A sample plate is shaken on a carrier inside a fixed frame, and the gap between them must be closed against spills and light. Datum is the carrier's top face.

- Carrier: 98 × 135 mm, corner radius 4 mm, edge 6 mm deep.
- Frame opening: 3 mm larger all round, with upright walls from the datum down to −6 mm.
- Rubber mounts, 10 mm across, stand under the carrier's corners and reach out to its side edges, so nothing may pass inward below it.
- Motion: a level orbit, up to 0.5 mm to any side, at 3600 rpm for hours. The part must add little stiffness.
- It must hold at least 4 ml of spilled reagent, and is wiped with 70% ethanol.

We need 200 a year.

A foam strip would soak up the spill, and a flat skin would hold none and pull tight with every orbit. So the part is a gutter: two upright walls joined by a rounded bottom, 10 mm deep and open at the top. One wall is bonded to the carrier's edge, the other to the frame.

The lowest 4 mm hang below the carrier and flex. With 0.4 mm walls the channel is 2.2 mm wide, so 1.7 mm remains when the carrier swings 0.5 mm over. The volume is 469 mm of length × 2.2 × 9.6 mm, less 0.2 ml for the rounded bottom, or 9.7 ml.

Stiffness sets the wall. When the carrier moves along its long sides, the free rubber there is sheared lengthwise. With a 0.9 mm wall, 2 × 127 mm of length × 0.9 mm / 8.4 mm round the bend would give 27 mm times the shear modulus, while the four mounts, 15 mm tall, give only 21 mm together. So the wall is 0.4 mm, in EPDM of 40 Shore A: 2 × 127 × 0.4 / 9.2 mm gives 11 mm. At about 0.45 MPa that adds 5 N/mm to the mounts' 16 N/mm (at 0.75 MPa), which raises the carrier's natural frequency by 15%.

EPDM stands water and ethanol, and black rubber stops light. The straight walls have no undercut, so the ring is pressed in a mould that parts at its two rims. The bottom is rounded 1.4 mm outside and 1 mm inside, so it rolls without a sharp corner to crack.

The part in CadQuery (millimetres):

```python
"""Mixer boot. Bonded along both rims; it rolls with the mixer's orbit and holds 9.7 ml."""

import cadquery as cq

MIXER_W = 98
MIXER_Y = (-36, 99)
MIXER_GAP = 3
BOOT_WALL = 0.4  # in EPDM of 40 Shore A, so that it adds little to the mounts' stiffness
BOOT_DEPTH = 10


def mixer_plan(grow=0):
    return (
        cq.Sketch()
        .push([(0, sum(MIXER_Y) / 2)])
        .rect(MIXER_W + 2 * grow, MIXER_Y[1] - MIXER_Y[0] + 2 * grow)
        .reset()
        .vertices()
        .fillet(4 + grow)
        .reset()
    )


def gutter(inset):
    """A ring with a round bottom, in the gap round the mixer plate."""
    depth = inset - BOOT_DEPTH
    core = cq.Workplane("XY").placeSketch(mixer_plan(inset)).extrude(depth)
    return (
        cq.Workplane("XY")
        .placeSketch(mixer_plan(MIXER_GAP - inset))
        .extrude(depth)
        .cut(core)
        .faces("<Z")
        .edges()
        .fillet(MIXER_GAP / 2 - inset - 0.1)
    )


boot = gutter(0).cut(gutter(BOOT_WALL))

result = boot
```
